- Distance piece between two levels of a mobile robot's frame. 16 in a set of three robots, so 3,200 a year.
- Keeps the two faces 50 mm apart.
- Fixed at each end by an M6 screw, which reaches in up to 12 mm.
- In one robot it passes through a 17 mm hole in a plastic cover, 20 to 23 mm above its foot.
- Up to 300 N along its length, in either direction, when the robot is shoved or lifted by its body.
- The fitter tightens the second screw with the first already in place.
- Many stand in the plane of a laser scanner, so they must not shine.

The second screw would spin a round piece, so I start from hexagon bar, 13 mm across flats, which a spanner can hold. Its corners measure 15 mm and still pass the 17 mm hole.

The bar is 6061-T6, sawn, then faced to 50 mm, chamfered and tapped on the lathe. With 3,200 a year it pays that both ends are the same: it can't be fitted upside down.

The M6 threads are 16 mm deep in 20 mm drillings. That takes the longest screw, and leaves solid metal in the middle. Around a thread some 118 mm² remain, so 300 N is only 2.5 MPa. Black powder coating keeps the scanner from seeing bright metal.

The part in CadQuery (millimetres):

```python
"""Spacer."""

from math import radians, tan
import cadquery as cq

END_THREAD, END_DRILL = 16, 20  # depths of the M6 thread and its drilling, at each end
SPACER_L = 50
PILLAR_AF = 13
PILLAR_CHAMFER = (15.4, 1.5)


def tap(size, pitch, thread, depth):
    """Blind thread to cut from a piece; it looks out of its hole along +z."""
    core = (size - pitch) / 2
    return (
        cq.Workplane("XZ")
        .polyline([
            (0, 0),
            (size / 2, 0),
            (size / 2, -thread),
            (core, -thread),
            (core, -depth),
            (0, -depth - core / tan(radians(59))),
        ])
        .close()
        .revolve(360, (0, 0), (0, 1))
    )


length = SPACER_L

radius, size = PILLAR_CHAMFER[0] / 2, PILLAR_CHAMFER[1]
pillar = cq.Workplane("XY").polygon(6, PILLAR_AF / cos30 if False else PILLAR_AF / (3**0.5 / 2)).extrude(length) if False else (
    cq.Workplane("XY").polygon(6, 2 * PILLAR_AF / 3**0.5).extrude(length)
)
thread = tap(6, 1, END_THREAD, END_DRILL)
part = (
    cq.Workplane("XY")
    .circle(radius)
    .extrude(length)
    .edges("%CIRCLE")
    .chamfer(size)
    .intersect(pillar)
    .cut(thread.translate((0, 0, length)))
    .cut(thread.mirror("XY"))
)

result = part
```
